Terminal screw for the live wires of a 30 A plug. It draws a tapped clamp toward a brass plate, with the wire between them.

- Datum: screw axis; zero at the plate's outer face, outward positive.
- Plate: 1.78 mm thick, 5.8 mm hole, with a ball seat of 5.5 mm radius sunk 0.3 mm.
- Clamp: No. 10-32 UNF thread, 3 mm long. When open it lies from -6.6 to -9.6 mm, and the screw must still hold it there. It tilts up to 4° on the wire and the screw tilts with it.
- Plastic cover: a wall at +3.0 mm with a 7.2 mm driver window, which must keep the screw in; a hub at -9.6 mm that the tip may not touch.
- Tightened to 1.6 N m with a slotted or Phillips No. 2 driver.
- Carries little current; dry surroundings.
- Two per plug, 400,000 a year.

The screw must tilt with its clamp, or it would bend. Under the head is a ball of 5.5 mm radius, 7.8 mm across, which turns in the plate's seat and holds the head's rim about 0.5 mm clear.

It is brass C260, cold-headed with a rolled thread, which suits this number and leaves little scrap. At 1.6 N m the pull is about 1.6 / (0.25 × 0.00483) = 1,300 N. Over the thread's 12.9 mm² that is about 100 MPa, which the brass bears.

The length of 9 mm settles two needs. With the clamp open, 2.4 mm of screw is still in its thread, and the tip stays about 0.6 mm off the hub.

The head is 9.5 mm across, so it can't pass the 7.2 mm window, and 3 mm high with a low crown. A slot takes the flat driver. The cross is a standard recess for the Phillips No. 2 (ISO 4757, type H), 2.4 mm deep, with wings that taper from 4.4 mm across at the mouth to 2 mm at the floor. The program shows it with plain flats; the heading punch follows the standard. Straight walls 5 mm across would stand 1.5 mm clear of each wing of the driver at the floor, so it would bear only at its mouth, and the punch would stick. A tapered cross with a 5 mm mouth would have to be about 3 mm deep, or the driver would bottom before it bears.

The part in CadQuery (millimetres):

```python
"""Line screw."""

from math import sqrt
import cadquery as cq

REACH = 80  # length of a through cut
PLATE_HOLE = 5.8
SEAT_DEPTH = 0.3
TERMINAL_SCREW = (4.83, 0.794, 9, 7.2, 9.5, 3)  # No. 10-32
BALL_R, BALL_D = 5.5, 7.8  # the rounded seat under a terminal screw's head
CROWN, HEAD_EDGE, SEAT_EDGE, UNDER_HEAD, POINT = 0.6, 0.4, 0.1, 0.15, 0.4
SLOT_W, SLOT_DEPTH = 1.1, 1.4
CROSS_W = 0.9
CROSS_ROOT = 1.3
CROSS_SPAN = 4.4
CROSS_DEPTH = 2.4
CROSS_FLOOR = (0.56, 0.8, 2)  # width, root and span at the floor: the taper of a Phillips No. 2
BALL_Z = sqrt(BALL_R**2 - PLATE_HOLE**2 / 4) - SEAT_DEPTH  # the centre that a terminal screw rocks about, outside its plate


def blank_d(sizes):
    """The shank's diameter before the thread is rolled on it."""
    return sizes[0] - 0.65 * sizes[1]


def ball_point(r):
    """A point of the round seat under a terminal screw's head."""
    return r, BALL_Z - sqrt(BALL_R**2 - r**2)


def cross_recess(width, root, span):
    """The cross's outline at one depth."""
    arm, half = span / 2, width / 2
    quarter = [(root, -half), (arm, -half), (arm, half), (root, half)]
    return [(x * c - y * s, x * s + y * c) for c, s in ((1, 0), (0, 1), (-1, 0), (0, -1)) for x, y in quarter]


def screw_body(sizes):
    """A slotted fillister screw on work at z = 0; it rocks on a round seat, which lifts its head off the work."""
    d, _, length, threaded, head_d, head_h = sizes
    shank, rim, run_out = blank_d(sizes) / 2, head_h - CROWN, threaded - length
    neck, seat = ball_point(shank), ball_point(BALL_D / 2)
    crown_r = (head_d**2 / 4 + CROWN**2) / (2 * CROWN)
    outline = (
        cq.Workplane("XY")
        .moveTo(0, -length)
        .lineTo(d / 2 - POINT, -length)
        .lineTo(d / 2, POINT - length)
        .lineTo(d / 2, run_out)
        .lineTo(shank, run_out)
        .lineTo(*neck)
        .radiusArc(seat, -BALL_R)
        .lineTo(head_d / 2, seat[1])
        .lineTo(head_d / 2, rim)
        .radiusArc((0, head_h), -crown_r)
        .close()
    )
    half = cq.Sketch().face(outline.val())
    for corner, radius in (((head_d / 2, rim), HEAD_EDGE), ((head_d / 2, seat[1]), SEAT_EDGE), (neck, 2 * UNDER_HEAD)):
        half = half.vertices(cq.selectors.NearestToPointSelector((*corner, 0))).fillet(radius).reset()
    screw = cq.Workplane("XZ").placeSketch(half).revolve(360, (0, 0, 0), (0, 1, 0))
    slot = cq.Workplane("XY", origin=(0, 0, head_h)).box(REACH, SLOT_W, 2 * SLOT_DEPTH)
    return screw.cut(slot)


cross = (
    cq.Workplane("XY", origin=(0, 0, TERMINAL_SCREW[5]))
    .polyline(cross_recess(CROSS_W, CROSS_ROOT, CROSS_SPAN))
    .close()
    .workplane(offset=-CROSS_DEPTH)
    .polyline(cross_recess(*CROSS_FLOOR))
    .close()
    .loft(ruled=True)
)

result = screw_body(TERMINAL_SCREW).cut(cross)
```
